This frame carries the lift of a line marker's spray head. x is from the drive axle, y from the painted line towards the robot, z from the ground.

- It bolts to a wall at y = 128: M6 at x = 114 and 190, z = 120 and 248. A plug and a hose pass at (x 138, z 232) and (x 176, z 196), each needing 32 mm.
- Two 10 mm rods, tapped M5, stand on z = 104 at x = 158, y = ±45, parallel.
- An aluminium motor plate lies above, underside z = 262, notched at x 135 to 170 along y = 124 to 128.
- A 3 mm aluminium gusset at x = 199 to 202 joins both, with tabs at y -50 to -25 and 65 to 95.
- A valve sits on z = 104: M4 at x = 238, y = 2 and 24.
- Sliders pass down through x < 141, |y| < 100.
- The carriage, x 141 to 175, can press down with 600 N.

Wall and shelf are one L of 4 mm 5052, laser-cut, folded and tumbled, then welded to the gusset and motor plate into a box open on two sides.

The shelf is cut back to x = 142 so that the sliders can pass, and it reaches out to x = 258 under the valve. The carriage presses 41 mm from the gusset over some 154 mm of shelf: 600 x 41 / (154 x 4² / 6) = 60 MPa, ignoring the help of the wall.

A tab on the wall's top edge enters the motor plate and two notches in the shelf take the gusset, so the pieces locate each other for welding. Welding still pulls the sheet, and the rods must stand parallel. Their 5.2 mm screw holes are therefore drilled last, in a jig located from the motor plate's rod seats.

CAD program (build123d, mm):

```python
"""Head frame."""

from math import radians, tan
from build123d import *

SKIN = 2
PLATE = 3
HEAVY = 4
SEAM_GAP = 0.2  # root gap of a welded corner
CLEAR = {3: 3.4, 4: 4.5, 5: 5.5, 6: 6.6, 8: 9}
HEAD_PORT = 32
TAB_PLAY = 0.1  # at each side of a welded tab
HOOD_HALF = 128
HOOD_TOP = 270
MOUNT_HOLES = [(114, 248), (190, 248), (114, 120), (190, 120)]  # x, z
LEAD_PORT, HOSE_PORT = (138, 232), (176, 196)  # x, z
FRAME_BACK, FRAME_FRONT, FRAME_REACH, FRAME_Z, FRAME_TOP = 102, 202, -60, 100, HOOD_TOP - SKIN
MOTOR_PLATE_T = 6
SHELF_Z, FRAME_ROOF = FRAME_Z + HEAVY, FRAME_TOP - MOTOR_PLATE_T
GUSSET_TABS, WEB_TAB = [(-50, -25), (65, 95)], (135, 170)  # they locate the motor plate for welding
LIFT_X = 158
ROD_Y = 45
VALVE_AT, VALVE_HOLES = (238, 13), 22
UP, DOWN = (0, 0, 1), (0, 0, -1)
EAST = (1, 0, 0)
NORTH = (0, 1, 0)
UNDER_FACE = (Align.CENTER, Align.CENTER, Align.MAX)
SIDES = (-1, 1)


def at(point, way=UP, across=None):
    """A place whose z points the given way."""
    across = across or (NORTH if abs(Vector(way).X) > 0.99 else EAST)
    return Location(Plane(point, across, way))


def level(points, z):
    return [(x, y, z) for x, y in points]


def holes(d, points, way, depth):
    """Plain holes from the given points inward, against the way that the face looks."""
    with Locations(*[at(p, way) for p in points]):
        Cylinder(d / 2, depth, align=UNDER_FACE, mode=Mode.SUBTRACT)


def block(x, y, z, mode=Mode.ADD):
    """A box between two limits on each axis."""
    with Locations((sum(x) / 2, sum(y) / 2, sum(z) / 2)):
        Box(abs(x[1] - x[0]), abs(y[1] - y[0]), abs(z[1] - z[0]), mode=mode)


def common_edge(first, second):
    """The ends of the edge that two panels share, and the way from it into each of them."""
    def edges(panel):
        pairs = list(zip(panel, panel[1:] + panel[:1]))
        normal = sum((a.cross(b) for a, b in pairs), Vector()).normalized()
        return [(a, b, normal.cross(b - a).normalized()) for a, b in pairs]

    def lies_on(p, a, b):
        return (p - a).length + (p - b).length - (a - b).length < 1e-6

    for a, b, into_first in edges(first):
        for p, q, into_second in edges(second):
            if lies_on(p, a, b) and lies_on(q, a, b):
                return p, q, into_first, into_second
            if lies_on(a, p, q) and lies_on(b, p, q):
                return a, b, into_first, into_second


def folded(t, outward, *panels, radius=None):
    """Sheet metal of thickness t behind flat panels, each given by its outside corners; the first faces outward.

    A panel is bent from the first earlier one with which it shares an edge. Other shared edges are corners to weld.
    """
    radius = radius or t
    panels = [[Vector(p) for p in panel] for panel in panels]
    faces = [Face(Wire.make_polygon(panel)) for panel in panels]
    normals, bends = [Vector(outward)], []

    def set_back(k, a, b, inward, by):
        more = (b - a).normalized() * t
        strip = [a - more - inward, b + more - inward, b + more + inward * by, a - more + inward * by]
        faces[k] = (faces[k] - Face(Wire.make_polygon(strip))).faces().sort_by(SortBy.AREA)[-1]

    for child in range(1, len(panels)):
        for parent in range(child):
            if not (edge := common_edge(panels[parent], panels[child])):
                continue
            a, b, into_parent, into_child = edge
            angle = (-into_parent).get_angle(into_child)
            if len(normals) == child:
                axis = into_child.cross(into_parent).normalized()
                normals.append(normals[parent].rotate(Axis((0, 0, 0), axis), angle))
                reach = -radius - t if into_child.dot(normals[parent]) < 0 else radius
                back = abs(reach) * tan(radians(angle / 2))
                set_back(parent, a, b, into_parent, back)
                set_back(child, a, b, into_child, back)
                bends.append((parent, child, edge, axis, angle, reach, back))
            elif abs(angle - 90) < 0.1:
                set_back(child, a, b, into_child, t + SEAM_GAP)
            else:
                for k, inward in ((parent, into_parent), (child, into_child)):
                    set_back(k, a, b, inward, t * tan(radians(angle / 2)) + SEAM_GAP / 2)

    pieces = [Solid.extrude(face, normal * -t) for face, normal in zip(faces, normals)]
    for parent, child, (a, b, into_parent, into_child), axis, angle, reach, back in bends:
        way, start, stop = (b - a).normalized(), -t, (b - a).length + t
        for k, inward in ((parent, into_parent), (child, into_child)):
            offsets = [Vector(v) - a for v in faces[k].vertices()]
            along = [o.dot(way) for o in offsets if abs(o.dot(inward) - back) < 1e-4]
            start, stop = max(start, min(along)), min(stop, max(along))
        relief = [t / 2 * (sum(any((p - end).length < 1e-6 for p in panel) for panel in panels) > 2) for end in (a, b)]
        p, q = (a + into_parent * back + way * s for s in (start + relief[0], stop - relief[1]))
        section = Face(Wire.make_polygon([p, q, q - normals[parent] * t, p - normals[parent] * t]))
        pieces.append(Solid.revolve(section, angle, Axis(p + normals[parent] * reach, axis)))
    add(pieces)


def walls(outline, z0, z1, which=None):
    """Upright panels on the edges of an outline."""
    edges = list(zip(outline, outline[1:] + outline[:1]))
    return [[(*a, z0), (*b, z0), (*b, z1), (*a, z1)] for a, b in (edges[k] for k in which or range(len(edges)))]


def rectangle(x0, x1, y0, y1):
    """Its edges are, in turn: at y0, at x1, at y1, at x0."""
    return [(x0, y0), (x1, y0), (x1, y1), (x0, y1)]


def head_ports(y, way, depth, sizes=(HEAD_PORT, HEAD_PORT)):
    """The ways for the head's plug and its hose."""
    for d, (x, z) in zip(sizes, (LEAD_PORT, HOSE_PORT)):
        holes(d, [(x, y, z)], way, depth)


ROD_PLACES = [(LIFT_X, s * ROD_Y) for s in SIDES]
VALVE_SCREWS = [(VALVE_AT[0], VALVE_AT[1] + s * VALVE_HOLES / 2) for s in SIDES]
GUSSET_X = FRAME_FRONT - PLATE
ROD_SCREW_HOLE = 5.2


def gusset_notches(z0, z1):
    for y0, y1 in GUSSET_TABS:
        block((GUSSET_X, FRAME_FRONT), (y0 - TAB_PLAY, y1 + TAB_PLAY), (z0, z1), Mode.SUBTRACT)


web = rectangle(FRAME_BACK, FRAME_FRONT, FRAME_REACH, HOOD_HALF)
shelf_x, shelf_y = VALVE_AT[0] + 20, (VALVE_AT[1] - 34, VALVE_AT[1] + 34)
shelf = [(FRAME_BACK, HOOD_HALF), (FRAME_BACK, HOOD_HALF - 22), (LIFT_X - 16, HOOD_HALF - 22), (LIFT_X - 16, FRAME_REACH), (FRAME_FRONT, FRAME_REACH),
         (FRAME_FRONT, shelf_y[0]), (shelf_x, shelf_y[0]), (shelf_x, shelf_y[1]), (FRAME_FRONT, shelf_y[1]), (FRAME_FRONT, HOOD_HALF)]
with BuildPart() as frame:
    folded(HEAVY, NORTH, *walls(web, FRAME_Z, FRAME_ROOF, (2,)), level(shelf, FRAME_Z))
    block(WEB_TAB, (HOOD_HALF - HEAVY, HOOD_HALF), (FRAME_ROOF, FRAME_TOP - 1))
    gusset_notches(FRAME_Z, SHELF_Z)
    holes(CLEAR[6], [(x, HOOD_HALF, z) for x, z in MOUNT_HOLES], NORTH, HEAVY)
    head_ports(HOOD_HALF, NORTH, HEAVY)
    holes(ROD_SCREW_HOLE, level(ROD_PLACES, FRAME_Z), DOWN, HEAVY)
    holes(CLEAR[4], level(VALVE_SCREWS, FRAME_Z), DOWN, HEAVY)

result = frame.part
```
